One inner side of a fire robot's equipment cover has to be closed round a valve actuator that stands through it; 120 are needed a year, for wet use. With x aft and z up from the ground under the hull, the cover's folded top runs outside through (−265, 138), (−265, 158), (−245, 177), (−65, 177), (−45, 217), (230, 217), (265, 177) and (265, 138), with corners rounded 4 mm, but 2 mm at the foot of the step. The actuator's case fills x 103 to 193 from z 156 upward and is lifted out, and an M4 block sits behind this side at (−48, 146).

It carries almost nothing, so a flat plate of 2 mm 5052 is enough. It is laser-cut, needs no bend, and welds along the edge of the folded top. Its outline follows the top's outside, corner radii included, so the seam can be ground flush.

The actuator has to lift out, which rules out a closed window. I cut a notch that is open at the top, from x 99 to 197 and down to z 152. That leaves 4 mm in front of, behind and under the case. The lower corners have a radius of 4 mm.

Below the notch a strip 14 mm high remains above the deck, and keeps the front and rear of the plate in one piece. A 4.5 mm hole at (−48, 146) takes the M4 screw.

The part in CadQuery (millimetres):

```python
"""Notched cheek. The right cover's inner cheek, drawn flat: x runs aft, y is the brief's z, and the thickness runs along z from the folded top's edge toward the robot's middle."""

import cadquery as cq

CLEAR = {3: 3.4, 4: 4.5, 5: 5.5, 6: 6.6, 8: 9.0}
HULL_L = 530
DECK_Z = 138
COVER_T = 2
COVER_R = 2
COVER_LOW = 177
COVER_HIGH = 217
COVER_LINE = [(-HULL_L / 2, DECK_Z), (-HULL_L / 2, 158), (-245, COVER_LOW), (-65, COVER_LOW), (-45, COVER_HIGH),
              (230, COVER_HIGH), (HULL_L / 2, COVER_LOW), (HULL_L / 2, DECK_Z)]
BLOCK, COVER_SCREW_X = 16, -48
COVER_SCREW_Z = DECK_Z + BLOCK / 2
VALVE_BAY = (99, 197, 171, 152, 4)  # cut out of the right cover for the valve's actuator: from and to in x, end across the folded top (not used here), floor's height, corner


def make_cover_cheek():
    inward_bend = cq.selectors.NearestToPointSelector((*COVER_LINE[3], COVER_T / 2))
    bends = cq.selectors.StringSyntaxSelector("|Z and (not <Y)")
    return (
        cq.Workplane("XY")
        .polyline(COVER_LINE).close()
        .extrude(COVER_T)
        .edges(bends - inward_bend).fillet(COVER_R + COVER_T)
        .edges(inward_bend).fillet(COVER_R)
        .faces(">Z").workplane(origin=(COVER_SCREW_X, COVER_SCREW_Z, COVER_T))
        .hole(CLEAR[4])
    )


front, rear, _, floor, corner = VALVE_BAY
notch = (
    cq.Workplane("XY", origin=(front, floor, 0))
    .box(rear - front, COVER_HIGH + 2 * corner - floor, COVER_T, centered=False)
    .edges("|Z").fillet(corner)
)

result = make_cover_cheek().cut(notch)
```
